- Curtain at the front and rear of a laser hood that moves along a vegetable bed. It keeps 450 nm laser light in and lets the crop through.
- Two lie face to face on each end, one of them turned over left to right. Two ends a robot: 80 curtains a year.
- Datum: the soil, z = 0, and the hood's middle, x = 0.
- The hood's end wall is 1,626 mm wide, and its lower edge is at z = 188.
- A clamp strip 20 mm high holds the curtains to the wall at z = 208, with six M5 screws 312 mm apart, from x = −780 to 780.
- Plants up to 100 mm tall pass under at walking pace or slower and must not be bruised. The soil is uneven.
- Sun, rain, mud, 0 to 35 °C.

The curtain must be opaque, weatherproof and soft, so I cut it by water jet from 2 mm chloroprene sheet, 1,626 × 218 mm. A laser would turn the chlorine in this rubber into hydrogen chloride, which harms lungs and machine. It hangs from the clamp strip down to the soil.

Thirteen slits divide it into flaps about 120 mm wide, with a narrower one at one edge. They reach 158 mm up, well above the tallest plant, and stop 30 mm below the wall, so the top stays one piece for clamping. Between them, cuts every 24 mm make a fringe 45 mm high that follows small clods and furrows.

A slit alone would let light out. The pattern is therefore placed off centre: when the second curtain is turned over, its slits fall 60 mm from those of the first, and its fringe cuts 12 mm. Every gap has rubber behind it, and one drawing serves both layers.

The model, in CadQuery:

```python
"""End skirt, drawn flat: x across the hood, y up, z through the sheet. The soil is at y = 210, so y is the brief's z plus 210."""

import cadquery as cq

CLEAR = {3: 3.4, 4: 4.5, 5: 5.5, 6: 6.6, 8: 9, 10: 11, 12: 13.5, 16: 17.5}  # ISO 273, medium
HOOD_X = 813
HOOD_FOOT = 398
BEAM_LOW = HOOD_FOOT + 20
WALL_SCREWS = range(-780, 781, 312)
SKIRT_FOOT = 210
SKIRT_T = 2
SKIRT_FLAP = 120
STRIP_W = 20
FRINGE_PITCH = 24
FRINGE_H = 45

skirt_top = BEAM_LOW + STRIP_W / 2
slits = range(-6 * SKIRT_FLAP + SKIRT_FLAP // 4, HOOD_X - 50, SKIRT_FLAP)  # turned over, the second layer covers them
fringe = range(slits[0] - 4 * FRINGE_PITCH, HOOD_X - 10, FRINGE_PITCH)

skirt = (
    cq.Workplane("XY")
    .moveTo(0, (SKIRT_FOOT + skirt_top) / 2)
    .rect(2 * HOOD_X, skirt_top - SKIRT_FOOT)
    .extrude(SKIRT_T)
    # the cuts are centred on the foot, so half of each height is in the sheet
    .pushPoints([(x, SKIRT_FOOT) for x in fringe if x not in slits])
    .rect(2, 2 * FRINGE_H)
    .cutBlind(SKIRT_T)
    .pushPoints([(x, SKIRT_FOOT) for x in slits])
    .rect(2, 2 * (HOOD_FOOT - 30 - SKIRT_FOOT))
    .cutBlind(SKIRT_T)
    .pushPoints([(x, BEAM_LOW) for x in WALL_SCREWS])
    .circle(CLEAR[5] / 2)
    .cutBlind(SKIRT_T)
)

result = skirt
```
